An acrylic camera dome has to be held on the front of an ROV hull, and taken off at every battery change. You are designing the piece that holds it.

Take the hull axis as datum. The dome is 81 mm in diameter where it leaves its flange. The flange is 107 mm in diameter and 5 mm thick, with six open notches for M3 screws on a 102 mm circle, the first at the top. Under it lies a face O-ring, which needs even pressure all round. Water pressure pushes the dome inward, but warm air inside may push it out with up to 300 N. Keep within 65 mm of the axis, and leave the camera's view free.

Sea water, sun, frequent handling. Thirty a year.

The dome's flange is notched acrylic, so screw heads must not bear on it. A flat metal ring spreads their force instead. Being flat, it can be laser-cut from 4 mm 6061-T6, tumbled to take off the edges, and anodised against the sea.

The ring is 110 mm outside and 82.5 mm inside, which leaves 0.75 mm round the dome. Six 3.4 mm holes lie on the 102 mm circle.

Between screws, 53 mm apart, the outward 300 N is about 0.94 N/mm. That bends the ring with 0.94 × 53² / 12 = 220 N mm. At a screw hole, 10.3 mm of width is left, so the stress is about 8 MPa. The ring stays stiff enough to press the flange between screws as well as at them.

Two rounded ears stand opposite each other, midway between screws, each with two 3 mm holes. They reach 61.5 mm from the axis.

The part in FreeCAD (millimetres):

```python
"""Dome retainer."""

import math
import FreeCAD as App
import Part
from FreeCAD import Vector

M3_CLEAR = 3.4
BOLT_R, BOLTS = 51, 6
RETAINER_D, RETAINER_BORE, RETAINER_T = 110, 82.5, 4
EAR_AT, EAR_SPREAD, EAR_R, EAR_D, EAR_HOLE = 120, 8, 57.5, 8, 3

Z = Vector(0, 0, 1)


def polar(r, angle):
    return r * math.cos(math.radians(angle)), r * math.sin(math.radians(angle))


# The disc's seam is turned to lie inside an ear
disc = Part.makeCylinder(RETAINER_D / 2, RETAINER_T).rotated(Vector(), Z, EAR_AT)

ear_x, ear_y = polar(EAR_R, EAR_SPREAD)
ear_width = 2 * ear_y + EAR_D
ear = Part.makeBox(2 * EAR_D, ear_width, RETAINER_T,
                   Vector(ear_x - EAR_D / 2 - EAR_D, -ear_width / 2, 0))
ear = ear.makeFillet(EAR_D / 2, [e for e in ear.Edges if e.BoundBox.ZLength > RETAINER_T / 2])
ears = [ear.rotated(Vector(), Z, EAR_AT + turn) for turn in (0, 180)]

retainer = disc.multiFuse(ears).removeSplitter()

holes = [Part.makeCylinder(RETAINER_BORE / 2, RETAINER_T)]
for i in range(BOLTS):
    x, y = polar(BOLT_R, 90 + i * 360 / BOLTS)
    holes.append(Part.makeCylinder(M3_CLEAR / 2, RETAINER_T, Vector(x, y, 0)))
for turn in (0, 180):
    for s in (-1, 1):
        x, y = polar(EAR_R, EAR_AT + turn + s * EAR_SPREAD)
        holes.append(Part.makeCylinder(EAR_HOLE / 2, RETAINER_T, Vector(x, y, 0)))

result = retainer.cut(holes)
Part.show(result)
```
